Six arms are clamped in a star inside a drone's plastic body. Rotor thrust tries to tip each arm's root, and the body's open top gives it little to push against. One part is to link the six clamps there.

- The clamps' flat tops lie in one plane, every 60°.
- Each has two M5 bolts, at radii of 114 and 144 mm, which can hold this part too.
- Each arm's 102 N m acts as a couple between this part and the body's floor, 73 mm below: about 1.4 kN inward on every arm at full thrust.
- An electronics plate reaching 94 mm from the centre must lift out through the middle.
- 8 mm posts stand at radius 155 mm on each arm. Between the arms, the body's wall leaves a radius of 145 mm.
- Dry; 3,000 a year.

Opposing pushes can cancel inside a closed ring, so a flat one is enough. It is laser-cut from 3 mm aluminium 6061, with no bends and no second operation.

The 200 mm bore lets the electronics plate out with 6 mm to spare all round. Outside, the ring is a twelve-sided shape with rounded corners. It reaches 150 mm at each arm, which takes in the outer bolt and stops 1 mm short of the post. Between the arms it narrows to 38 mm.

Six inward pushes of 1.4 kN put about 1.4 kN of compression round the ring. On 38 × 3 mm that is 12 MPa, and bending between the arms roughly doubles it, still far below the alloy's yield. Twelve 5.5 mm holes use the clamps' own bolts, so the ring adds no fasteners.

The model, in build123d:

```python
"""Tie ring. Lies on the six caps and closes the body to a box, so that the arms' moments bear against each other"""

import math
from build123d import *

ARM_ANGLES = (0, 60, 120, 180, 240, 300)
CLEAR = {3: 3.4, 4: 4.5, 5: 5.5}
ROOT_BOLTS = (114, 144)
TIE_RING_BORE, TIE_RING_TIP, TIE_RING_T = 200, (150, 16), 3
CUT = Mode.SUBTRACT


def polar(r, degrees):
    return r * math.cos(math.radians(degrees)), r * math.sin(math.radians(degrees))


def turn(point, degrees):
    (c, s), (x, y) = polar(1, degrees), point
    return x * c - y * s, x * s + y * c


def outline(points, plane=Plane.XY, r=0):
    with BuildSketch(plane) as s:
        with BuildLine():
            Polyline(*points, close=True)
        make_face()
        if r:
            fillet(s.vertices(), r)
    return s.sketch


ROOT_HOLES = [polar(r, a) for a in ARM_ANGLES for r in ROOT_BOLTS]

r, half = TIE_RING_TIP
with BuildPart() as p:
    with BuildSketch():
        add(outline([turn((r, s * half), a) for a in ARM_ANGLES for s in (-1, 1)], r=10))
        Circle(TIE_RING_BORE / 2, mode=CUT)
        with Locations(*ROOT_HOLES):
            Circle(CLEAR[5] / 2, mode=CUT)
    extrude(amount=TIE_RING_T)

result = p.part
```
